This part closes the rear of a servo cylinder, carries the tail of its rotor, and has the brake on one side and the encoder on the other.

Distances run rearward from the housing's end face.

- Housing: 84 mm square, with a 76 mm bore, 6 mm deep, to centre on.
- Four M8 tie rods on a 68 mm square pull the part against the housing.
- Bearing 6002 (15 x 32 x 9), from 0 to 9 mm; its outer ring must be free to move along the axis.
- Brake: 70 mm diameter, three M3 screws on a 62 mm circle, mounting face at -5 mm; 4 N m.
- Encoder: 44 mm diameter, two M3 screws on a 51 mm circle, on the rear face; its hub is 16 mm in diameter.
- Encoder cover: four M4 screws on a 20 x 70 mm pattern, on the rear face.
- Two M4 threads for accessories in one side.
- 200 a year.

Bearing, brake and encoder must share one axis, so their seats belong in one piece. It is milled from 6061-T6 and black-anodised.

A spigot of 75.95 mm centres it in the housing. The spigot is 5 mm high, so it stops short of the 6 mm recess and the flange seats first. Its face is also where the brake mounts.

The 32 mm bearing seat is 14.5 mm deep from that face. This leaves 0.5 mm behind the bearing for the rotor's growth. A 26 mm hole carries on through the plate and lets the shaft reach the encoder.

The flange is 18 mm thick. Behind the bearing that leaves an 8.5 mm shoulder, and there is depth for 7 mm of M3 thread and 10 mm of M4. The tie rods pass through 8.6 mm holes, so they pull without locating. The outline follows the housing's 84 mm square.

The part in OpenSCAD (millimetres):

```openscad
// End plate. z runs forward along the rotor's axis, and the housing's end face, from which the brief measures rearward, lies at z = -242.

$fn = 96;
eps = 0.01;

LEAD = 0.5;  // lead-in chamfer of seats and spigots
SQUARE = 84;
TIE_SQUARE = 68;
TIE_D = 8;
HOUSING_REAR = -242;
END_PLATE_REAR = -260;
END_SPIGOT = 5;
END_SCREWS_X = 19.5;
COVER_SCREWS = [20, 70];
TAIL_BEARING = [15, 32, 9];
STATOR_D = 76;
BRAKE_CIRCLE = 62;
ENCODER_CIRCLE = 51;
CORNER_R = 6;

SPIGOT_D = STATOR_D - 0.05;
BRAKE_FACE = HOUSING_REAR + END_SPIGOT;
END_MIDDLE = (HOUSING_REAR + END_PLATE_REAR) / 2;

// Hole down from z = 0; mouth: diameter of a countersink or lead-in
module hole(d, depth, mouth = 0) {
    translate([0, 0, -depth])
        cylinder(d = d, h = depth + eps);
    if (mouth > d) {
        lead = (mouth - d) / 2;
        translate([0, 0, -lead])
            cylinder(r1 = d / 2, r2 = mouth / 2 + eps, h = lead + eps);
    }
}

module grid(size) {
    for (j = [1, -1], i = [-1, 1])
        translate([i * size[0] / 2, j * size[1] / 2, 0])
            children();
}

module ring(d, count, start = 0) {
    for (k = [0 : count - 1])
        rotate([0, 0, start + 360 * k / count])
            translate([d / 2, 0, 0])
                children();
}

module rounded(size, radius) {
    offset(r = radius)
        square([size[0] - 2 * radius, size[1] - 2 * radius], center = true);
}

module spigot() {
    r = SPIGOT_D / 2;
    rotate_extrude($fn = 192)
        polygon([
            [0, -eps],
            [r, -eps],
            [r, END_SPIGOT - LEAD],
            [r - LEAD, END_SPIGOT],
            [0, END_SPIGOT]
        ]);
}

module end_plate_holes() {
    translate([0, 0, BRAKE_FACE]) {
        // tail bearing seat
        hole(TAIL_BEARING[1], END_SPIGOT + TAIL_BEARING[2] + 0.5, TAIL_BEARING[1] + 2 * LEAD);
        // shaft passage
        hole(26, BRAKE_FACE - END_PLATE_REAR + eps);
        // brake screws
        ring(BRAKE_CIRCLE, 3, 60)
            hole(3, 7);
    }

    // tie rods
    translate([0, 0, HOUSING_REAR])
        grid([TIE_SQUARE, TIE_SQUARE])
            hole(TIE_D + 0.6, HOUSING_REAR - END_PLATE_REAR + eps);

    translate([0, 0, END_PLATE_REAR]) {
        // encoder screws
        ring(ENCODER_CIRCLE, 2, 90)
            rotate([180, 0, 0])
                hole(3, 7);
        // cover screws
        grid(COVER_SCREWS)
            rotate([180, 0, 0])
                hole(4, 10);
    }

    // accessory threads
    for (s = [-1, 1])
        translate([s * END_SCREWS_X, -SQUARE / 2, END_MIDDLE])
            rotate([90, 0, 0])
                hole(4, 8);
}

difference() {
    union() {
        translate([0, 0, END_PLATE_REAR])
            linear_extrude(height = HOUSING_REAR - END_PLATE_REAR)
                rounded([SQUARE, SQUARE], CORNER_R);
        translate([0, 0, HOUSING_REAR])
            spigot();
    }
    end_plate_holes();
}
```
